Please design the top cover of an indoor toy quadcopter. It closes hub and arms, backs the motors and gives the child a button. Datum: floor and centre line; arms on x and y.

ABS lower half, top z 29.6: two barbs beside each port at radius 22, undersides z 28.45; two 2.4 mm hooks per motor, catching at z 32.95; 1.4 mm screws at (±8, ±12.9) about the 135° diagonal, reaching z 32.1. Motors, 6 mm: radius 29.4, top z 33.1, thrust 0.13 N upward; two 0.5 mm wires run inward from each along its arm. Ports, axis z 29.6: tube heads 5.5 x 2.7 from radius 17.5 at 135° and 315°, lamp flanges 3.8 from 20.4 at 45° and 225°.

Board, top z 29.4: on the 135° diagonal a switch plunger at radius 10.8, top z 31.3, 2 N; a charge socket at 14.45 pushes up with 20 N. An emitter's two leads lie on the board there, 2.54 mm apart, one on each side of the diagonal. A 1.8 mm notch in the board's edge, at radius 15.5 and 335.8°, is for a peg that keys the cover. Guard tongues in the arm ends, 3.2 x 2.4, with 0.8 x 2.6 studs at radius 33.9, top z 32.8. Yearly need: 200,000.

The cover has to latch, clamp and flex in one piece, so I choose ABS, injection moulded with a straight pull and 1 mm walls.

Eight loops reach down over the barbs. A 0.5 mm slit behind each frees it to bend from the port's crown. Windows in the motor caps take the hooks, and also let the mould form the catches without slides. Each cap stops 0.15 mm above its motor and backs it against the thrust.

Four 3 mm bosses with 1.1 mm pilots end on the board and clamp it. The button is a tongue cut free by a 0.5 mm slot. Its neck is thinned to 0.75 mm so that it bends easily, and its pin hangs 0.15 mm above the plunger.

Over the charge socket a 0.7 mm rib bears on the board; the screws are 14 mm away and would let it bow. Slots in the arms leave each stud 0.2 mm all round.

The model, in CadQuery:

```python
"""Upper shell."""

import cadquery as cq
from math import cos, radians, sin, sqrt, tan

HEIGHT = 40
TOP_WALL = 1
ARMS = (0, 90, 180, 270)
PORTS = (45, 135, 225, 315)
TUBE_ANGLE = 135  # the tubes, the button, the cell and the board lie along this diagonal
MOTOR_R = 29.4
SEAM_Z = 29.6
PLAY = 0.15  # at latches, the motors' ends, the lamps' flanges and the button: more than the mouldings' 0.1
HUB_R, ARM_W, ARM_END, ARM_ROOT_R = 17.9, 6, 38, 2.5
ARM_TOP, CROWN_Z, CROWN_R, SKIRT_DRAFT = 33, 35, 16.9, 7
DISC_R, DISC_GROOVE_W, DISC_GROOVE_DEEP = 14.5, 0.6, 0.25
CAP_R, CAP_TOP_R, CAP_TOP = 4.25, 3.8, 34.3
HOOD_TIP, HOOD_W = 23.6, 4.2  # the pointed hood over the motor's leads
CAP_WINDOW_W, CAP_WINDOW_R, CAP_SILL_Z = 3.4, 2.7, 32.8
STRAP_L, STRAP_OUT, STRAP_CORNER_R, STRAP_DRAFT = 4.8, 5.1, 1.4, 0.7  # the band under each cap window stands out further so that it fills
CHANNEL_W = 2.8  # the wires' way between the arm's thickened walls
CHEVRON_TIPS, CHEVRON_W, CHEVRON_SLOT, CHEVRON_SWEEP = (19.8, 21.9), 3.4, 0.8, 1
STUD_X = 33.9
STUD_L = 0.8
STUD_W = 2.6
STUD_PLAY = 0.2
BUTTON_X, BUTTON_R, BUTTON_NECK, BUTTON_ROOT, BUTTON_SLOT = 9.2, 2.7, 2.4, 4.4, 0.5
RIDGE_R, RIDGE_W, RIDGE_H, RIDGE_GAP, BAR_X, BAR_L, BAR_W = 1.8, 0.5, 0.15, 2.4, 6.7, 3, 0.9  # the open ring and the bar that stand on the button
HINGE_T, HINGE_L, PUSHER_X, PUSHER_D = 0.75, 3.4, 10.8, 1.4  # the tongue's neck is thinned from below and strains under 1 %
KEY_AT, KEY_Z = (-14.5, -5.5), 26.9  # a peg that passes the board only with the button over its switch
BACKSTOP_X, BACKSTOP_L, BACKSTOP_T = 13.2, 3.8, 0.7  # a rib between the emitter's leads bears on the board over the charge socket and takes the plug's push
PORT_START = 16
PORT_END = 23.5
PORT_HALF_W = 4.2
PORT_CROWN = 3.7
PORT_BORE = 4.7
FLANGE_X = 20.4
COLLAR_L = 0.9
COLLAR_BORE = 3.3
FLANGE_BORE = 4
LOOP_L, LOOP_WINDOW, WINDOW_Y, LOOP_IN = 3, 1.5, 3, 3.4
LOOP_SILL, LOOP_BOTTOM = 28.3, 27.5
LOOP_SLIT, LOOP_ROOT_Y = 0.5, 2.2  # a slit behind each loop lets it bend from the port's crown, 4 above its sill, with 2 % strain
POD_Z = 17.3
POD_FLOOR_T = 0.8
HOOK_W = 2.4
HOOK_OUT = 3.95
HOOK_GAP = 0.05
PILOT_D = 1.1
PILOT_DEEP = 5.55
SCREW_X = 8
SCREW_Y = 12.9
SCREW_SEAT_Z = 27.1
BOSS_D = 3
BOARD_T = 0.8
BOARD_Z = 28.6
PIN_D = 1.4
PLUNGER_TOP = 1.9
JACK_AT = (14.45, 0)
FLANGE_T = 1
TUBE_HEAD_X, TUBE_HEAD_D, TUBE_HEAD_L, TUBE_PLAY = 17.5, 5.5, 2.7, 0.1  # the head lies between two collars of its port, free to turn round the emitter
MOTOR_D = 6
MOTOR_L = 15
END_CAP_D = 5.5
BOARD_TOP = BOARD_Z + BOARD_T
MOTOR_Z = POD_Z + POD_FLOOR_T
SCREW_SPOTS = [(a * SCREW_X, b * SCREW_Y) for a in (1, -1) for b in (1, -1)]
LOOP_X = PORT_END - LOOP_L / 2
SHOULDER_X = TUBE_HEAD_X + TUBE_HEAD_L + TUBE_PLAY


def polar(r, angle, z):
    return cq.Vector(r * cos(radians(angle)), r * sin(radians(angle)), z)


def joined(parts):
    whole = parts[0]
    for part in parts[1:]:
        whole = whole.union(part)
    return whole


def turned(part, angles):
    """Copies of the part, turned about the Z axis."""
    return joined([part.rotate((0, 0, 0), (0, 0, 1), a) for a in angles])


def beside_ports(part, r):
    """Copies of the part on both sides of each port, at this radius; the part's x points away from the port's axis."""
    return turned(turned(part, (90, 270)).translate((r, 0, 0)), PORTS)


def at_screws(part):
    return turned(joined([part.translate((x, y, 0)) for x, y in SCREW_SPOTS]), (TUBE_ANGLE,))


def level(z, angle=0):
    return cq.Plane(origin=(0, 0, z), xDir=polar(1, angle, 0), normal=(0, 0, 1))


def across(r, angle, z=0):
    """An upright plane that faces outward at this radius."""
    return cq.Plane(origin=polar(r, angle, z), xDir=polar(1, angle + 90, 0), normal=polar(1, angle, 0))


def cone(r, top_r, z, top_z, x=0, y=0):
    return cq.Workplane(obj=cq.Solid.makeCone(r, top_r, top_z - z, cq.Vector(x, y, z)))


def flared(length, width, height, draft):
    """A block that starts at z = 0 and widens on all four sides."""
    grow = 2 * abs(height) * tan(radians(draft))
    return (
        cq.Workplane("XY")
        .rect(length, width)
        .workplane(offset=height)
        .rect(length + grow, width + grow)
        .loft()
    )


def above_seam(part):
    return part.intersect(cq.Workplane(level(SEAM_Z)).rect(4 * ARM_END, 4 * ARM_END).extrude(HEIGHT))


def star(inset, reach):
    """The hub with its four arms, in plan."""
    near = HUB_R + 1
    return (
        cq.Sketch()
        .circle(HUB_R - inset)
        .rect(2 * reach, ARM_W - 2 * inset)
        .rect(ARM_W - 2 * inset, 2 * reach)
        .clean()
        .vertices(cq.selectors.BoxSelector((-near, -near, -1), (near, near, 1)))
        .fillet(ARM_ROOT_R + inset)
        .reset()
    )


def hood(inset, z, height, draft):
    """The pointed hood on the hub side of a pod cap."""
    half, tip = HOOD_W / 2 - inset, HOOD_TIP + inset
    return (
        cq.Workplane(level(z))
        .polyline([(tip, 0), (tip + half * 0.6, -half), (MOTOR_R, -half), (MOTOR_R, half), (tip + half * 0.6, half)])
        .close()
        .extrude(height, taper=draft)
    )


def crown(drop, r=CROWN_R, base=SEAM_Z):
    """The hub's domed top, lowered by drop, as a solid down to base."""
    rise = CROWN_Z - ARM_TOP
    sphere = (CROWN_R**2 + rise**2) / (2 * rise)

    def dome(x):
        return CROWN_Z - sphere + sqrt((sphere - drop) ** 2 - x**2)

    return (
        cq.Workplane("XZ")
        .moveTo(0, base)
        .lineTo(r, base)
        .lineTo(r, dome(r))
        .threePointArc((r / 2, dome(r / 2)), (0, dome(0)))
        .close()
        .revolve(360, (0, 0, 0), (0, 1, 0))
    )


def disc_ring(half_w, drop):
    """A ring along the disc's edge, from the lowered crown upward."""
    return (
        cq.Workplane(level(SEAM_Z))
        .circle(DISC_R + half_w)
        .circle(DISC_R - half_w)
        .extrude(HEIGHT)
        .cut(crown(drop))
    )


def port_bores():
    """A lamp's port has a collar behind the flange, whose seat the oval mouth later opens out; a tube's port has a collar at each end of the tube's head."""
    lamp = [(PORT_START - 1, PORT_BORE), (FLANGE_X - PLAY - COLLAR_L, COLLAR_BORE), (FLANGE_X - PLAY, FLANGE_BORE), (FLANGE_X + FLANGE_T, PORT_BORE), (PORT_END + 2, 0)]
    tube = [(PORT_START - 1, COLLAR_BORE), (TUBE_HEAD_X - TUBE_PLAY, TUBE_HEAD_D + TUBE_PLAY), (SHOULDER_X, PORT_BORE), (PORT_END + 2, 0)]
    bores = []
    for angle, steps in zip(PORTS, (lamp, tube) * 2):
        outline = [(x, d / 2) for (x0, d), (x1, _) in zip(steps, steps[1:]) for x in (x0, x1)]
        bores.append(
            cq.Workplane(level(SEAM_Z, angle))
            .polyline([(steps[0][0], 0), (steps[-1][0], 0), *outline[::-1]])
            .close()
            .revolve(360, (0, 0, 0), (1, 0, 0))
        )
    return joined(bores)


def upper_room():
    """The hollow of the upper shell: hub, the relief under the button's neck, wire channels, caps with the pockets for the pods' hooks, and ports."""
    relief = (
        cq.Workplane(level(ARM_TOP, TUBE_ANGLE))
        .moveTo(BUTTON_ROOT - BUTTON_SLOT + HINGE_L / 2, 0)
        .rect(HINGE_L, BUTTON_NECK + 4 * BUTTON_SLOT)
        .extrude(CROWN_Z - ARM_TOP)
        .edges("|Z")
        .fillet(BUTTON_SLOT)
        .intersect(crown(HINGE_T))
    )
    bead = disc_ring(DISC_GROOVE_W + 0.1, TOP_WALL + DISC_GROOVE_DEEP)  # keeps the wall even under the disc's groove
    wall = flared(MOTOR_R - HUB_R + TOP_WALL, ARM_W, ARM_TOP - SEAM_Z, SKIRT_DRAFT)
    walls = joined([
        wall.translate(((HUB_R - TOP_WALL + MOTOR_R) / 2, way * (CHANNEL_W + ARM_W) / 2, SEAM_Z))
        for way in (1, -1)
    ])
    motor = cone(MOTOR_D / 2 + 0.2, END_CAP_D / 2 + 0.15, SEAM_Z, MOTOR_Z + MOTOR_L + PLAY, MOTOR_R)
    hooks = flared(HOOK_W + 2 * PLAY, 2 * (HOOK_OUT + HOOK_GAP), SEAM_Z - CAP_SILL_Z, 0.6).translate((MOTOR_R, 0, CAP_SILL_Z))
    room = (
        cq.Workplane(level(SEAM_Z))
        .placeSketch(star(TOP_WALL, ARM_END + 2))
        .extrude(ARM_TOP - TOP_WALL - SEAM_Z, taper=SKIRT_DRAFT)
        .cut(turned(walls, ARMS))
        .union(crown(TOP_WALL, CROWN_R - 0.6))
        .cut(bead)
        .union(relief)
        .union(turned(motor, ARMS))
        .union(turned(hooks, ARMS))
        .union(turned(hood(TOP_WALL, ARM_TOP - TOP_WALL, CAP_TOP - ARM_TOP, 5), ARMS))
        .union(port_bores())
    )
    for a in PORTS:  # the oval mouths, whose thin sides spring with the loops
        room = room.union(
            cq.Workplane(across(SHOULDER_X, a, SEAM_Z)).ellipse(LOOP_IN, PORT_BORE / 2 + 0.02).extrude(LOOP_L + 1)
        )
    return above_seam(room)


def pilot(depth):
    """A cored pilot hole for a tapping screw, from z = 0 upward, with its lead-in."""
    return (
        cq.Workplane("XY")
        .circle(PILOT_D / 2)
        .extrude(depth)
        .union(cone(PILOT_D / 2 + 0.2, PILOT_D / 2, 0, 0.3))
    )


def upper_openings():
    """Windows of the pod caps and the latch loops."""
    sill = cq.Workplane("XY", origin=(MOTOR_R, 0, CAP_SILL_Z))
    core = sill.circle(CAP_WINDOW_R).extrude(4)
    cap_windows = sill.rect(CAP_WINDOW_W, 2 * STRAP_OUT + 1).extrude(4).cut(core)
    loop_window = cq.Workplane("XY", origin=(WINDOW_Y, 0, LOOP_SILL)).box(2, LOOP_WINDOW, 5, centered=(False, True, False))
    return turned(cap_windows, ARMS).union(beside_ports(loop_window, LOOP_X))


def button_plan(grow):
    """The button with its neck, as a tool through the crown."""
    plan = cq.Workplane(level(ARM_TOP - TOP_WALL, TUBE_ANGLE))
    head = plan.moveTo(BUTTON_X, 0).circle(BUTTON_R + grow).extrude(4)
    neck = (
        plan.moveTo((BUTTON_X + BUTTON_ROOT) / 2, 0)
        .rect(BUTTON_X - BUTTON_ROOT, BUTTON_NECK + 2 * grow)
        .extrude(4)
    )
    return head.union(neck)


# screw bosses, the pin that presses the switch, the key peg and the charge socket's backstop
pusher_z = BOARD_TOP + PLUNGER_TOP + PLAY
pusher = cone(PUSHER_D / 2, PUSHER_D / 2 + 0.1, pusher_z, CROWN_Z, PUSHER_X)
key = cone(PIN_D / 2 - 0.15, PIN_D / 2, KEY_Z, CROWN_Z, *KEY_AT)
backstop = flared(BACKSTOP_L, BACKSTOP_T, CROWN_Z - BOARD_TOP, 1).translate((BACKSTOP_X + BACKSTOP_L / 2, JACK_AT[1], BOARD_TOP))
posts = (
    at_screws(cone(BOSS_D / 2, BOSS_D / 2 + 0.1, BOARD_TOP, CROWN_Z))
    .union(turned(joined([pusher, key, backstop]), (TUBE_ANGLE,)))
    .intersect(crown(TOP_WALL / 2, HUB_R, KEY_Z))
)

ridge_plane = level(ARM_TOP, TUBE_ANGLE)
ridge_gap = (
    cq.Workplane(ridge_plane)
    .moveTo(BUTTON_X - BUTTON_R / 2, 0)
    .rect(BUTTON_R, RIDGE_GAP)
    .extrude(HEIGHT - ARM_TOP)
)
bar = cq.Workplane(ridge_plane).moveTo(BAR_X, 0).slot2D(BAR_L, BAR_W).extrude(HEIGHT - ARM_TOP)
ridges = (
    cq.Workplane(ridge_plane)
    .center(BUTTON_X, 0)
    .circle(RIDGE_R + RIDGE_W / 2)
    .circle(RIDGE_R - RIDGE_W / 2)
    .extrude(HEIGHT - ARM_TOP)
    .cut(ridge_gap)
    .union(bar)
    .intersect(crown(-RIDGE_H))
    .cut(crown(RIDGE_H))
)

loop = (
    cq.Workplane("XZ")
    .polyline([(LOOP_IN + 0.2, LOOP_BOTTOM), (PORT_HALF_W, LOOP_BOTTOM), (PORT_HALF_W, SEAM_Z), (LOOP_IN, SEAM_Z), (LOOP_IN, LOOP_BOTTOM + 0.35)])
    .close()
    .extrude(LOOP_L / 2, both=True)
)
loop_slit = cq.Workplane("XY", origin=(LOOP_ROOT_Y, 0, SEAM_Z)).box(PORT_HALF_W, LOOP_SLIT, PORT_CROWN, centered=(False, True, False))

disc_groove = disc_ring(DISC_GROOVE_W / 2, DISC_GROOVE_DEEP)

strap = (
    cq.Workplane("XY", origin=(MOTOR_R, 0, SEAM_Z))
    .placeSketch(cq.Sketch().rect(STRAP_L, 2 * STRAP_OUT).vertices().fillet(STRAP_CORNER_R).reset())
    .extrude(CAP_SILL_Z - SEAM_Z, taper=STRAP_DRAFT)
)
cap = (
    cone(CAP_R, CAP_TOP_R, SEAM_Z, CAP_TOP, MOTOR_R)
    .faces(">Z")
    .edges()
    .fillet(0.3)
    .union(strap)
    .union(hood(0, ARM_TOP - 0.5, CAP_TOP - ARM_TOP + 0.5, 12))
)

shell = (
    cq.Workplane(level(SEAM_Z))
    .placeSketch(star(0, ARM_END + 2))
    .extrude(ARM_TOP - SEAM_Z, taper=SKIRT_DRAFT)
    .faces(">Z")
    .edges()
    .fillet(0.5)
    .intersect(cq.Workplane(level(SEAM_Z)).rect(2 * ARM_END, 2 * ARM_END).extrude(CROWN_Z - SEAM_Z, taper=1))
    .union(crown(0))
    .union(turned(cap, ARMS))
)

# Port tops and their latch loops
for a in PORTS:
    shell = shell.union(
        cq.Workplane(across(PORT_START, a, SEAM_Z)).ellipse(PORT_HALF_W, PORT_CROWN).extrude(PORT_END - PORT_START)
    )
shell = (
    above_seam(shell)
    .cut(upper_room())
    .union(beside_ports(loop, LOOP_X))
    .cut(beside_ports(loop_slit, PORT_END - LOOP_L - LOOP_SLIT / 2))
    .union(posts)
    .union(ridges)
    .cut(upper_openings())
    .cut(disc_groove)
    .cut(at_screws(pilot(SCREW_SEAT_Z + PILOT_DEEP - BOARD_TOP).translate((0, 0, BOARD_TOP))))
)

# Chevrons, and the slots that take the guard ring's studs
slot_plane = level(ARM_TOP - TOP_WALL - 0.1)
wing = [(CHEVRON_SWEEP, -CHEVRON_W / 2), (CHEVRON_SWEEP + CHEVRON_SLOT, -CHEVRON_W / 2)]
chevron = [(0, 0), *wing, (CHEVRON_SLOT, 0), *[(x, -y) for x, y in wing[::-1]]]
arm_slots = (
    cq.Workplane(slot_plane)
    .moveTo(STUD_X, 0)
    .rect(STUD_L + 2 * STUD_PLAY, STUD_W + 2 * STUD_PLAY)
    .extrude(3)
)
for tip in CHEVRON_TIPS:
    arm_slots = arm_slots.union(
        cq.Workplane(slot_plane).polyline([(tip + x, y) for x, y in chevron]).close().extrude(3)
    )
shell = shell.cut(turned(arm_slots, ARMS))

# The keyhole slot that frees the button's tongue
slot_ends = (
    cq.Workplane(level(ARM_TOP - TOP_WALL, TUBE_ANGLE))
    .pushPoints([(BUTTON_ROOT + BUTTON_SLOT / 2, way * (BUTTON_NECK + BUTTON_SLOT) / 2) for way in (1, -1)])
    .slot2D(2 * BUTTON_SLOT, BUTTON_SLOT)
    .extrude(4)
)
shell = shell.cut(button_plan(BUTTON_SLOT).cut(button_plan(0)).union(slot_ends))

result = shell
```
